We need the case of a small two-pole DC motor, 300,000 a year. It carries the magnet, the front bush and the returning flux, 36 µWb. Heights, in mm: from its floor's outer face toward the open end. Angles: from the end cap's key.

Inside: a ring magnet 30.4 across, from 2.4 to 13.4. A bush 5.02 across and 3 long, whose 8 x 0.6 flange stops on the floor. Coils start at 2.2.

Open end: the cap's flange seats at 16.5 mm and its spigot is 30.32 across. Its key is 2.6 wide and 1.9 deep, at 0 degrees. It offers six ledges at 15.5 mm, in notches 3 wide, at -20, 21 and 88 degrees and opposite.

Front: a gearbox collar of 32.4 bore and a pilot hole of 6.75. A pinion starts 2.1 in front. Two M2 screws, 17 apart at -36 and 144 degrees, end at 1.3.

Mild steel does two jobs here, as case and as flux path, and it draws well. DC01 of 0.8 mm gives two wall sections of 0.8 x 14.1 mm, so 36 µWb makes about 1.6 T. It also brings the outside to 32 mm, which enters the collar. The can is blanked, drawn and zinc plated.

The bush's seat is drawn from the floor as a collar 6.6 mm across and 1.7 mm high, which also serves as the pilot. Its generous inner radius leaves 1.4 mm of straight seat, and the flange rests on the flat floor outside that radius.

A floor of 0.8 mm alone would hold two turns of M2 thread. Extruding each hole's own metal inward to 1.3 mm gives just over three, and still clears the coils by 0.9 mm.

A notch 2.8 mm wide takes the key. Six tabs, 2.2 mm wide, are staked from the rim over the cap's ledges, so no screws are needed there.

The model, in CadQuery:

```python
"""Can. Its x axis runs through the key notch. Six tabs of the rim are staked into the end cap."""

import math
import cadquery as cq


def polar(radius, angle):
    return (radius * math.cos(math.radians(angle)), radius * math.sin(math.radians(angle)))


def corner_angle(side_a, side_b, opposite):
    return math.degrees(math.acos((side_a**2 + side_b**2 - opposite**2) / (2 * side_a * side_b)))


MODULE = 0.5
MOTOR_TEETH, FIRST_TEETH, PINION_TEETH, WHEEL_TEETH = 10, 30, 12, 36
FIRST_CENTRES, LATER_CENTRES = MODULE * (MOTOR_TEETH + FIRST_TEETH) / 2, MODULE * (PINION_TEETH + WHEEL_TEETH) / 2
OUTPUT_RADIUS, OUTPUT_ANGLE = 14, 2
SECOND_ANGLE = OUTPUT_ANGLE + corner_angle(OUTPUT_RADIUS, OUTPUT_RADIUS, LATER_CENTRES)
FIRST_ANGLE = SECOND_ANGLE + corner_angle(OUTPUT_RADIUS, FIRST_CENTRES, LATER_CENTRES)
CAN_D, CAN_LENGTH = 32, 16.5
CAN_T, CAN_CORNER_R = 0.8, 1.6
CAN_BORE = CAN_D - 2 * CAN_T
PILOT_BOSS_H, PILOT_ROOT_R = 1.7, 0.3
MOTOR_SCREW_D, MOTOR_SCREW_SPAN = 2, 17  # 500-frame face: two tapped holes 17 apart, here M2
TAP_COLLAR_D = 2.6
TAP_COLLAR_Z = 1.3
MOTOR_SCREW_ANGLE = FIRST_ANGLE - 90
KEY_ANGLE, KEY_W, KEY_DEPTH = 56, 2.8, 2
NOTCH_ANGLES = [a + half for a in (36, 77, 144) for half in (0, 180)]
TAB_W, TAB_LENGTH, TAB_BEND_R = 2.2, 1.2, 0.2
BUSH_D = 5

PILOT_BOSS_D = BUSH_D + 2 * CAN_T
CAN_SCREWS = [polar(MOTOR_SCREW_SPAN / 2, MOTOR_SCREW_ANGLE - KEY_ANGLE + a) for a in (0, 180)]


def can_section(length=CAN_LENGTH, boss_h=PILOT_BOSS_H):
    """The drawn wall, floor and bush collar."""
    seat_r, boss_r, bore_r, can_r = BUSH_D / 2, PILOT_BOSS_D / 2, CAN_BORE / 2, CAN_D / 2
    seat_corner, can_corner = PILOT_ROOT_R + CAN_T, CAN_CORNER_R + CAN_T
    return (
        cq.Workplane("XZ")
        .moveTo(seat_r, -boss_h)
        .lineTo(boss_r, -boss_h)
        .lineTo(boss_r, -PILOT_ROOT_R)
        .tangentArcPoint((PILOT_ROOT_R, PILOT_ROOT_R))
        .lineTo(can_r - can_corner, 0)
        .tangentArcPoint((can_corner, can_corner))
        .lineTo(can_r, length)
        .lineTo(bore_r, length)
        .lineTo(bore_r, CAN_T + CAN_CORNER_R)
        .tangentArcPoint((-CAN_CORNER_R, -CAN_CORNER_R))
        .lineTo(seat_r + seat_corner, CAN_T)
        .tangentArcPoint((-seat_corner, -seat_corner))
        .close()
    )


def tap_collar():
    """With the floor, it gives a motor screw three turns of thread."""
    return (
        cq.Workplane("XY", origin=(0, 0, CAN_T))
        .pushPoints(CAN_SCREWS)
        .circle(TAP_COLLAR_D / 2)
        .extrude(TAP_COLLAR_Z - CAN_T)
    )


staked = True

screw_holes = (
    cq.Workplane("XY", origin=(0, 0, -1))
    .pushPoints(CAN_SCREWS)
    .circle(MOTOR_SCREW_D / 2)
    .extrude(TAP_COLLAR_Z + 2)
)
rim = cq.Workplane("XY", origin=(CAN_BORE / 2, 0, CAN_LENGTH))

can = (
    can_section()
    .revolve(360, (0, 0, 0), (0, 1, 0))
    .union(tap_collar())
    .cut(screw_holes)
    .cut(rim.box(4 * CAN_T, KEY_W, 2 * KEY_DEPTH))
)

if staked:
    root_z, pivot_r, outer = CAN_LENGTH - TAB_LENGTH, CAN_BORE / 2 - TAB_BEND_R, TAB_BEND_R + CAN_T
    straight = TAB_LENGTH - math.pi / 2 * (TAB_BEND_R + CAN_T / 2)
    tab = (
        cq.Workplane("XZ", origin=(pivot_r - 0.04, 0, root_z))
        .moveTo(outer, 0)
        .threePointArc(polar(outer, 45), (0, outer))
        .lineTo(-straight, outer)
        .lineTo(-straight, TAB_BEND_R)
        .lineTo(0, TAB_BEND_R)
        .threePointArc(polar(TAB_BEND_R, 45), (TAB_BEND_R, 0))
        .close()
        .extrude(TAB_W / 2, both=True)
    )
    notch = rim.box(4 * CAN_T, TAB_W, 2 * TAB_LENGTH)
    for angle in NOTCH_ANGLES:
        can = can.cut(notch.rotate((0, 0, 0), (0, 0, 1), angle - KEY_ANGLE))
        can = can.union(tab.rotate((0, 0, 0), (0, 0, 1), angle - KEY_ANGLE))

result = can
```
